An air manifold is screwed against the inside of a robot's forearm wall. Exhaust air crosses from one to the other, and none of it may leak into the arm.

Datum: the middle of the manifold's milled face, 19 × 44 mm. The wall facing it is 4.5 mm thick and left as cast. Four M5 outlet fittings pass through the wall at (±5, ±7) and screw into the manifold. Their threads are 10 mm long, and at least 3.5 mm must engage. Exhaust passages of 2.5 mm leave at (0, ±14) toward silencers in the wall. Two M3 screws at (5, 19) and (-5, -19) pull the manifold up, helped by the fittings. Working pressure is 3.9 bar; the air may carry a little oil. 1,500 a year.

The cast wall decides this piece. It is rougher than a milled face, so the rubber must be thick enough to follow it. The fittings set the upper limit: 10 - 4.5 - 3.5 leaves 2 mm between the faces. I cut it from 2 mm NBR and let the screws squeeze it to 1.5. The fittings then have 4 mm of thread in the manifold.

The outline matches the manifold, 19 × 44 mm, with 2 mm corners. The outlet holes are 5 mm, close round the threads. The exhaust holes are 4 mm, so that rubber which creeps inward does not choke the 2.5 mm passages. Between an exhaust and the nearest outlet about 4 mm of rubber remains. The screws get 3.4 mm holes.

NBR stands oily air. A steel-rule die cuts the whole shape at once.

The part in OpenSCAD (millimetres):

```openscad
// Manifold gasket.

$fn = 96;

function grid(dx, dy) = [for (s = [[1, 1], [-1, 1], [-1, -1], [1, -1]]) [s.x * dx / 2, s.y * dy / 2]];

CLEAR_3 = 3.4;
AIR_GASKET_SHEET = 2;
MANIFOLD = [19, 44];
CORNER_R = 2;
OUTLET_D = 5;
SILENCER_D = 4;
OUTLETS = grid(10, 14);
MANIFOLD_SCREWS = [for (i = [0, 2]) grid(10, 38)[i]];
VALVE_PITCH = 10.5;
EXHAUSTS = grid(VALVE_PITCH, 28);
SILENCERS = [for (i = [1, 2]) [0, EXHAUSTS[i].y]];

module rounded_rectangle(size, r) {
    offset(r = r)
        square([size.x - 2 * r, size.y - 2 * r], center = true);
}

module holes(d, points) {
    for (p = points)
        translate(p)
            circle(d = d);
}

linear_extrude(height = AIR_GASKET_SHEET)
    difference() {
        rounded_rectangle(MANIFOLD, CORNER_R);
        holes(OUTLET_D, OUTLETS);
        holes(SILENCER_D, SILENCERS);
        holes(CLEAR_3, MANIFOLD_SCREWS);
    }
```
